Guard fence panels need posts that stand on 20 mm foot plates and end 2,000 mm above the floor or slightly higher. Panels fix to one face with M6 screws at 250 and 1,850 mm above the floor, 20 mm each side of the post's centreline. Any post may also have to take an emergency stop station on the opposite face, centred at 1,300 mm, with M4 screws 41 mm above and below and a plug at its back. Its cable arrives from the floor through a 30 mm hole in the foot plate. A post must stand a 1 kN push at the top and give less than 15 mm. One machine has 20, which makes 160 a year.

The cable asks for a hollow post and the panels for a flat face, so I use square tube. At 80 × 80 × 6 mm in S235, the 1 kN push gives 53 MPa at the foot and FL³/3EI = 8.4 mm at the top. A 60 × 60 × 3 tube would hold too, but it would give about 36 mm.

The 6 mm wall also lets the M6 screws bite directly, a full diameter deep, so no nuts are needed inside a closed tube.

Every post gets the same holes: four M6 in the panel face, and two M4 with a 30 mm port in the opposite one. One drawing then serves all 160, and a stop station can go on any post. The tube is sawn to 1,990 mm, which puts its top at 2,010 on the foot plate. It is drilled, welded to its foot and painted.

The model, in build123d:

```python
"""Fence post, drawn lying down: x points up the post, and x = 0 is its middle, 1,015 above the floor.

The panels lie on its top wall (+z); the opposite wall takes a stop station, whose cable runs down inside.
"""

from build123d import *

UNDER = (Align.CENTER, Align.CENTER, Align.MAX)


def row(count, pitch, middle=0):
    return [middle + (k - (count - 1) / 2) * pitch for k in range(count)]


def grid(xs, ys):
    return [(x, y) for x in xs for y in ys]


PLATE = 20  # thickness of the foot plate
FENCE_POST = 80
FENCE_Z = (150, 2000)
FENCE_LUGS = (250, 1850)
FENCE_WALL = 6
FENCE_PORT = 30
FENCE_POST_LENGTH, FENCE_SCREWS = FENCE_Z[1] - PLATE + 10, 40
FENCE_POST_Z = PLATE + FENCE_POST_LENGTH / 2
STOP_BUTTON = (68, 68, 53)
STOP_BUTTON_Z = 1300


def drill(points, d, face, depth):
    """Plain holes in the piece being built, down from a plane or from a height."""
    with Locations(face if isinstance(face, Plane) else Plane.XY.offset(face)):
        with Locations(*points):
            Cylinder(d / 2, depth, align=UNDER, mode=Mode.SUBTRACT)


def tube(section, length, *patterns):
    """A box section along x, with patterns of holes in its top wall."""
    width, height, wall = section
    with BuildPart() as part:
        with BuildSketch(Plane.YZ):
            RectangleRounded(width, height, 2 * wall)
            RectangleRounded(width - 2 * wall, height - 2 * wall, wall, mode=Mode.SUBTRACT)
        extrude(amount=length / 2, both=True)
        for points, d in patterns:
            drill(points, d, height / 2, wall)
    return part.part


def unit_holes(size, x=0, y=0):
    """The two lugs of a small bought unit."""
    return grid([x], row(2, size[1] + 14, y))


station, face = STOP_BUTTON_Z - FENCE_POST_Z, FENCE_WALL - FENCE_POST / 2
with BuildPart() as part:
    add(tube((FENCE_POST, FENCE_POST, FENCE_WALL), FENCE_POST_LENGTH, (grid([z - FENCE_POST_Z for z in FENCE_LUGS], row(2, FENCE_SCREWS)), 6)))
    drill([(station + y, x) for x, y in unit_holes(STOP_BUTTON)], 4, face, FENCE_WALL)
    drill([(station, 0)], FENCE_PORT, face, FENCE_WALL)

result = part.part
```
